The rear wall and floor of a mower's hinged air cage, the face that meets the bank first when the machine backs up.

- It fits between side walls 526 mm apart and is joined to them.
- Measured down the slope from the cage's top rear corner, the roof sheet ends at 18 mm and the floor begins at 603 mm. The slope is 73 degrees from level, and the floor runs 119 mm forward.
- A wire mesh lies inside the sloping face. Its M5 screws, as distance down and distance to each side: 30/60, 30/241, 190/144, 300/241, 405/55, 575/60, 575/241 mm.
- At least half of the sloping face must pass air.
- Light knocks, wet clippings, jet washing.
- One for each machine, 200 a year.

Wall and floor are one 2 mm S235 sheet with a single bend of 73 degrees. The bend stiffens the lower edge, which takes the knocks, and saves a weld there. Laser cutting makes the windows at no tooling cost, which suits 200 a year.

Four windows open about 60 % of the slope: two in the middle, one above the other, and a long one down each side. The bars between the upper middle window and its neighbours are 32 mm wide, and a 40 mm bar separates the two middle windows. The mesh screws sit on these bars and on the rim, so a branch pushing on the mesh meets support well inside the frame. The windows' corners are rounded to 8 mm.

The floor stays closed. The fourteen mesh holes are plain 5.5 mm.

The model, in CadQuery:

```python
"""Cage back, drawn where it sits on the machine: x forward from the track sprockets' axis, y to the left from the machine's middle, z up from the ground. The cage's top rear corner is CAGE[3], at x = -505, z = 1018."""

import math
import cadquery as cq


def polar(radius, degrees, centre=(0, 0)):
    return centre[0] + radius * math.cos(math.radians(degrees)), centre[1] + radius * math.sin(math.radians(degrees))


def heading(a, b):
    return math.degrees(math.atan2(b[1] - a[1], b[0] - a[0]))


def along(a, b, run, aside=0):
    """The point that lies run from a toward b, and aside to the left of that line."""
    return polar(aside, heading(a, b) + 90, polar(run, heading(a, b), a))


RIGHT, LEFT = -1, 1
SIDES = (RIGHT, LEFT)
CLEAR = {4: 4.5, 5: 5.5, 6: 6.6, 8: 9, 10: 11, 12: 13.5, 14: 15.5, 16: 17.5}  # ISO 273 clearance holes
SKIN_T = 2
CAGE_Y, CAGE_X, CAGE_Z = 265, -213, 440
CAGE = [(CAGE_X, 1019), (-248, 1071), (-443, 1085), (-505, 1018), (-332, CAGE_Z), (CAGE_X, CAGE_Z)]
BACK_WINDOWS = [[(45, -128), (45, 128), (330, 128), (385, 70), (385, -70), (330, -128)], [(425, -70), (425, 70), (470, 112), (560, 112), (560, -112), (470, -112)],
                *[[(45, y * 160), (45, y * 228), (560, y * 228), (560, y * 146), (455, y * 146), (405, y * 102), (345, y * 160)] for y in SIDES]]  # down the back, and across
BACK_SCREWS = [(run, y * across) for y in SIDES for run, across in ((30, 60), (30, 241), (190, 144), (300, 241), (405, 55), (575, 60), (575, 241))]


def xz(point, y=0):
    return point[0], y, point[1]


def strip_plane(a, b):
    """The plane of a sheet that runs from a to b in the side view: x from a toward b, z to the right of that line, away from the metal."""
    return cq.Plane(origin=xz(a), xDir=xz(polar(1, heading(a, b))), normal=xz(polar(1, heading(a, b) - 90)))


# the bent sheet
slope = heading(CAGE[3], CAGE[4])
inner_bend = polar(SKIN_T / math.cos(math.radians(slope / 2)), slope / 2 + 90, CAGE[4])
section = [
    along(CAGE[3], CAGE[4], 18),
    *CAGE[4:],
    (CAGE_X, CAGE_Z + SKIN_T),
    inner_bend,
    along(CAGE[3], CAGE[4], 18, SKIN_T),
]
back = (
    cq.Workplane("XZ")
    .polyline(section).close()
    .extrude(CAGE_Y - SKIN_T, both=True)
    .edges(cq.selectors.NearestToPointSelector(xz(CAGE[4]))).fillet(2 * SKIN_T)
    .edges(cq.selectors.NearestToPointSelector(xz(inner_bend))).fillet(SKIN_T)
)

# windows and screw holes
plane = strip_plane(*CAGE[3:5])
for window in BACK_WINDOWS:
    outline = cq.Sketch().polygon([*window, window[0]]).vertices().fillet(8)
    back = back.cut(cq.Workplane(plane).placeSketch(outline).extrude(-SKIN_T))
back = back.cut(cq.Workplane(plane).pushPoints(BACK_SCREWS).circle(CLEAR[5] / 2).extrude(-SKIN_T))

result = back
```
